Needed: a removable cover for the underside of an 11 kg benchtop shaker, which also carries two electrical units. Positions are in mm from the drive axis, x forward.
- The housing's underside is flat from x -113 to 175 and 250 wide. Its opening runs from x -80 to 136 at full width, and from -104 to 162 within y ±78.
- M4 threads in the housing at x -90 and 149, y ±90 and ±110. Rubber feet, 25 across and 6 high, go at y ±110.
- Power supply: M3 threads at (103, -87.5) and (103, -32.5); screws may enter 2 mm at most.
- Heater relay: M4 screws at (103, 36.2) and (103, 83.8); it sheds heat through its base.
- Protective earth: M4 at (55, -75), on bare metal.
- Cooling air enters here; fingers must not.
- 600 a year.

This is a flat blank of 1.5 mm galvanised steel, laser-cut with no bends. It is out of sight, so the zinc is finish enough, and an earth terminal bites on it without any paint to mask. The relay's base lies directly on the metal and passes its heat into it.

The plate measures 280 x 247 mm. It starts at x = -113, where the housing becomes flat, and overlaps the opening by 9 mm at the back and 5 mm at the front. At the feet its edge is 13.5 mm from the screw, so a 25 mm foot bears on it fully.

An M3 x 3 screw through 1.5 mm of sheet enters the power supply by 1.5 mm, inside the 2 mm allowed.

Twelve slots of 3 x 30 mm let in air through about 1,050 mm² (12 x 88), and are too narrow for a finger.

CAD program (OpenSCAD, mm):

```openscad
// Bottom plate.

$fn = 96;

// clearance holes by thread
CLEAR_3 = 3.4;
CLEAR_4 = 4.5;

T = 1.5;
HALF_D = 116;
HALF_W = 125;
LENGTH = 280;
CORNER_R = 5;
FEET = [for (x = [-90, 149], y = [-110, 110]) [x, y]];
BOTTOM_SCREWS = [for (x = [-90, 149], y = [-90, 90]) [x, y]];
SUPPLY = [103, -60];
SUPPLY_SCREWS = [[-27.5, 0], [27.5, 0]];  // they may enter 2 at most
RELAY = [103, 60];
RELAY_SCREWS = [[-23.8, 0], [23.8, 0]];
VENT_L = 30;
VENT_W = 3;
VENT_PITCH = 8;
VENTS = 12;
VENTS_AT = [55, 0];
BOTTOM_EARTH_AT = [55, -75];

module holes(points, d) {
    for (p = points)
        translate(p) circle(d = d);
}

module outline() {
    translate([-HALF_D + 2 * T, -(HALF_W - T)])
        offset(r = CORNER_R) offset(delta = -CORNER_R)
            square([LENGTH, 2 * (HALF_W - T)]);
}

module vent() {
    hull()
        for (side = [-1, 1])
            translate([side * (VENT_L - VENT_W) / 2, 0]) circle(d = VENT_W);
}

module plate() {
    linear_extrude(T)
        difference() {
            outline();
            holes(concat(FEET, BOTTOM_SCREWS, [BOTTOM_EARTH_AT]), CLEAR_4);
            translate(RELAY) rotate(90) holes(RELAY_SCREWS, CLEAR_4);
            translate(SUPPLY) rotate(90) holes(SUPPLY_SCREWS, CLEAR_3);
            translate(VENTS_AT)
                for (i = [0 : VENTS - 1])
                    translate([0, (i - (VENTS - 1) / 2) * VENT_PITCH]) vent();
        }
}

plate();
```
